We need the hard core of a pool robot's wheel, which carries a soft tyre. z runs outward from the tyre's inner face.
- Hexagonal axle: 10.8 mm across flats at z -3.4, narrowing to 10.5 mm at its end, z 13. It has a pilot hole for a 4.8 mm screw.
- The drive pulley's end face lies at z -3.4, and the wheel is clamped against it.
- Tyre as moulded: bore 55.6 mm at z 0, 55 mm at z 13.5, then a cone to 38.6 mm at z 20.5. It has five pockets, 2.6 mm wide and reaching 29.6 mm from the axis, from z 1.5 to 11.6.
- A soft plug closes the screw's hole. It fits a 12 mm bore and sits on a rim at z 24.
- Load: 63 N on each wheel when the robot is set down full of water; up to 2.4 N m.
- Chlorinated water; 120,000 a year.

The tyre does the gripping, so the core only has to be stiff and hold its shape. Moulded ABS does that cheaply.

The rim is 57 mm across and stretches the tyre by 2.5%. Five keys, 1 mm high, snap into the tyre's pockets and carry the torque once the rubber is wet. Beyond the rim the wall follows the tyre's cone into a flat web, all close to 2.7 mm thick so that it cools evenly. Three windows pierce the web.

The hub starts at z -3.4 on the pulley. Its hexagon is 0.15 mm wider than the axle and ends at z 13.5, half a millimetre past the axle's tip. The screw therefore clamps wheel to pulley and never bottoms on the axle. A 3 mm floor bears the screw's head, and the 12 mm well above it takes the plug. At the hexagon's corners the hub still has about 1.8 mm of wall.

The model, in FreeCAD:

```python
"""Wheel."""

import math
import FreeCAD as App
import Part
from FreeCAD import Vector

WALL = 3
DRAFT = 1  # degrees
PULLEY_END_X = 175.6
WHEEL_X = 179
WHEEL_WIDE = 27
RIM_R = 28.5
TYRE_LIP, TYRE_KEYS = 1.5, 5
STUB_X, STUB_HEX, STUB_END_X = (130.3, 133.3), 11.6, 192

ORIGIN, AXIS_Z = Vector(0, 0, 0), Vector(0, 0, 1)


def lean(height, draft):
    return height * math.tan(math.radians(draft))


def polar(r, angle, z=0):
    return Vector(r * math.cos(math.radians(angle)), r * math.sin(math.radians(angle)), z)


def oblong(us, vs, z):
    corners = [(us[0], vs[0]), (us[1], vs[0]), (us[1], vs[1]), (us[0], vs[1]), (us[0], vs[0])]
    return Part.makePolygon([Vector(u, v, z) for u, v in corners])


def block(us, vs, start, end, draft):
    """A drafted pad, rib or pocket with a rectangular root."""
    (u0, u1), (v0, v1), k = us, vs, lean(end - start, draft)
    return Part.makeLoft([oblong(us, vs, start), oblong((u0 + k, u1 - k), (v0 + k, v1 - k), end)], True, True)


def turned(profile):
    """The (radius, z) outline revolved about z."""
    points = [Vector(r, 0, z) for r, z in profile]
    return Part.Face(Part.makePolygon(points + points[:1])).revolve(ORIGIN, AXIS_Z, 360)


def hexagon(flats, z):
    points = [polar(flats / math.sqrt(3), 60 * k, z) for k in range(6)]
    return Part.makePolygon(points + points[:1])


def well_sector(r0, r1, start, end, z):
    middle = (start + end) / 2
    a, b, c, d = polar(r0, start, z), polar(r1, start, z), polar(r1, end, z), polar(r0, end, z)
    return Part.Face(Part.Wire([
        Part.LineSegment(a, b).toShape(),
        Part.Arc(b, polar(r1, middle, z), c).toShape(),
        Part.LineSegment(c, d).toShape(),
        Part.Arc(d, polar(r0, middle, z), a).toShape(),
    ]))


def stub_hex(start, end, play=0):
    """The stub axle's hexagon, which tapers outward."""
    flats = lambda x: STUB_HEX + play - 2 * lean(x - STUB_X[1], 0.52)
    return Part.makeLoft([hexagon(flats(start), start), hexagon(flats(end), end)], True, True)


def tyre_keys():
    """Ribs on the wheel's rim; they snap into closed pockets of the tyre."""
    key = block((RIM_R - 1.5, RIM_R + 1), (-1.2, 1.2), TYRE_LIP, 11.5, DRAFT)
    return [key.rotated(ORIGIN, AXIS_Z, 360 * k / TYRE_KEYS) for k in range(TYRE_KEYS)]


def make_wheel():
    seat, top, hub = STUB_END_X - WHEEL_X + 0.5, WHEEL_WIDE - 3, PULLEY_END_X - WHEEL_X
    wheel = turned([(RIM_R, TYRE_LIP), (RIM_R - 0.3, 12.9), (19.3, 20.4), (8.3, 20.4), (8.1, top), (6.1, top), (6, seat + WALL), (2.6, seat + WALL), (2.6, seat), (0, seat), (0, hub), (8.1, hub), (8.5, 17.7),
                    (18.3, 17.7), (RIM_R - 3, 11.5), (RIM_R - 2.6, TYRE_LIP)])
    wheel = wheel.fuse(tyre_keys()).removeSplitter()
    wheel = wheel.cut(stub_hex(PULLEY_END_X - 1, WHEEL_X + seat, 0.15).translated(Vector(0, 0, -WHEEL_X)))
    well = well_sector(10.5, 17, -40, 40, 16).extrude(Vector(0, 0, 22 - 16))
    wheel = wheel.cut([well.rotated(ORIGIN, AXIS_Z, 120 * k) for k in range(3)])
    return wheel.removeSplitter()


result = make_wheel()
Part.show(result)
```
